In a micro servo this gear takes the drive from the motor's pinion and passes it on, turning freely on a fixed 0.8 mm steel pin. Let z 0 be the deck at the pin's foot. The cover's face is at z 2.5; both faces may take thrust.

Input: an acetal pinion, 8 teeth, module 0.15, shift 0.2, tip 1.56 mm, 2.85 mm away, toothed from z 1.2 to 2.3. Below that it has a 2.0 mm hub. Reduction 3.75:1.

Output: an acetal wheel, 43 teeth, module 0.15, shift 0.22, tip 6.84 mm, 4.15 mm away, z 0.2 to 1.0. Reduction 3.91:1. Pressure angle is 20° throughout.

A further wheel, tip 6.64 mm, turns on the output wheel's axis from z 2.4 upward.

Two 1 mm screws pass 2.97 mm from the axis, along the full height. The gear carries 1.3 mN m at stall and up to 8,800 rpm, greased. Quantity: 200,000 yearly.

The output wheel lies low and the input pinion high, so this gear hangs with its own pinion downward. The ratios give a 30-tooth wheel and an 11-tooth pinion. The wheel's tip circle is 4.76 mm, which passes the screws with a nominal 0.09 mm.

Both neighbours are acetal, so I mould this one in nylon. The load is light: 1.3 mN m / 0.845 mm = 1.5 N on the pinion. A 0.8 mm wheel face is enough.

The bore is 0.825 mm, with a lead-in at the pinion end where the pin enters. A plain collar at that end and a 1.4 mm hub on the wheel take the thrust, so no tooth end rubs. Together they make the gear 2.4 mm long in the 2.5 mm space.

Three gate wells, 0.3 mm deep, keep the moulding stubs below the wheel's face.

CAD program (build123d, mm):

```python
"""First gear, drawn upside down, pinion up: z 0 here is the wheel's face on the hub side, 2.2 above the deck in the servo.

The height constants count from the servo's underside, with the deck at 12.1.
"""

import math
from build123d import *

UPPER_SEAM = 14.6
LEAD_IN = 0.2
CLEAR = 0.1
PINIONS = [(0.15, 8, 0.2, 1.56, 0.86), (0.15, 11, 0.5, 2.06, 1.38), (0.2, 12, 0.55, 3.0, 2.1), (0.25, 10, 0.7, 3.16, 2.08), (0.3, 8, 0.8, 3.32, 2.0)]
WHEELS = [(0.15, 30, -0.2, 4.76, 4.06), (0.15, 43, 0.22, 6.84, 6.16), (0.2, 30, 0.61, 6.62, 5.72), (0.25, 24, -0.03, 6.64, 5.56), (0.3, 20, -0.03, 6.72, 5.4)]
FACES = [0.8, 0.8, 1.0, 2.0, 3.7]
PRESSURE_ANGLE, BACKLASH = 20, 0.025
ROOT_ROUND = 0.3  # in modules
PINION_TURNS = [0, 0, 0, 180, 0]  # each pinion points a tooth at its wheel, and the wheel a gap at the pinion
WHEEL_TURNS = [turn + 180 + 180 / teeth for turn, (_, teeth, *_) in zip(PINION_TURNS, WHEELS)]
CEILING, WHEEL_GAP, END_PLAY, BORE_PLAY = 20.6, 0.2, 0.05, 0.025
STACK_Z = [CEILING - sum(face + WHEEL_GAP for face in FACES[k:]) for k in range(1, 5)]
WHEEL_Z = [STACK_Z[1] + FACES[2] - FACES[0], *STACK_Z]
WHEEL_TOP = [z + face for z, face in zip(WHEEL_Z, FACES)]
DECK = WHEEL_Z[1] - WHEEL_GAP
THRUST_HIGH, FIRST_HUB_D = 0.1, 1.4  # the plain collar on each pinion's end, and the first gear's hub
GATES, GATE_WELL_D, GATE_WELL_DEEP = 3, 0.8, 0.3
GATE_RINGS = [root_d / 3 for *_, root_d in WHEELS]  # radii, outside the thrust faces
SMALL_PIN_D = 0.8
ON_BASE = (Align.CENTER, Align.CENTER, Align.MIN)


def polar(radius, degrees):
    return radius * math.cos(math.radians(degrees)), radius * math.sin(math.radians(degrees))


def gear_outline(module, teeth, shift, tip_d, root_d, turn=0.0):
    """An involute spur gear with round roots; a tooth lies at the angle turn."""
    alpha = math.radians(PRESSURE_ANGLE)
    base = module * teeth / 2 * math.cos(alpha)
    half_gap = (math.pi / 2 - 2 * shift * math.tan(alpha) + BACKLASH / module / 2) / teeth - math.tan(alpha) + alpha
    first, last = (math.sqrt(max((r / base) ** 2 - 1, 0)) for r in (root_d / 2 + ROOT_ROUND * module, tip_d / 2 + BACKLASH / 2))
    rolls = [first + (last - first) * k / 4 for k in range(5)]
    flank = [polar(base * math.hypot(1, roll), math.degrees(half_gap + roll - math.atan(roll))) for roll in rolls]
    with BuildSketch(mode=Mode.PRIVATE) as gap:
        with BuildLine():
            left, right = (Spline(*((x, side * y) for x, y in flank)) for side in (1, -1))
            ThreePointArc(left @ 0, (root_d / 2, 0), right @ 0)
            Polyline(left @ 1, (tip_d / 2 + module, 0), right @ 1)
        make_face()
    with BuildSketch(mode=Mode.PRIVATE) as outline:
        Circle(tip_d / 2)
        with PolarLocations(0, teeth, start_angle=turn + 180 / teeth):
            add(gap.sketch, mode=Mode.SUBTRACT)
    return outline.sketch


stage = 0
shaft_d = SMALL_PIN_D
height = WHEEL_TOP[0] - DECK - END_PLAY
hub_high = UPPER_SEAM - END_PLAY - WHEEL_TOP[0]

*_, pinion_root_d = PINIONS[stage + 1]
with BuildPart() as gear:
    extrude(gear_outline(*WHEELS[stage], WHEEL_TURNS[stage]), amount=FACES[stage])
    extrude(gear_outline(*PINIONS[stage + 1], PINION_TURNS[stage + 1]), amount=height - THRUST_HIGH)
    Cylinder((pinion_root_d - CLEAR / 2) / 2, height, align=ON_BASE)
    # Wells that keep the gates' stubs under the wheel's face
    with BuildSketch():
        with PolarLocations(GATE_RINGS[stage], GATES):
            Circle(GATE_WELL_D / 2)
    extrude(amount=GATE_WELL_DEEP, mode=Mode.SUBTRACT)
    # A gear that hangs pinion down has a thrust hub on its wheel
    if hub_high:
        with Locations((0, 0, -hub_high)):
            Cylinder(FIRST_HUB_D / 2, hub_high, align=ON_BASE)
    # Bore, with its lead-in where the shaft enters
    with Locations(Location((0, 0, height)) if hub_high else Location((0, 0, 0), (180, 0, 0))):
        CounterSinkHole((shaft_d + BORE_PLAY) / 2, (shaft_d + LEAD_IN) / 2, counter_sink_angle=60)

result = gear.part
```
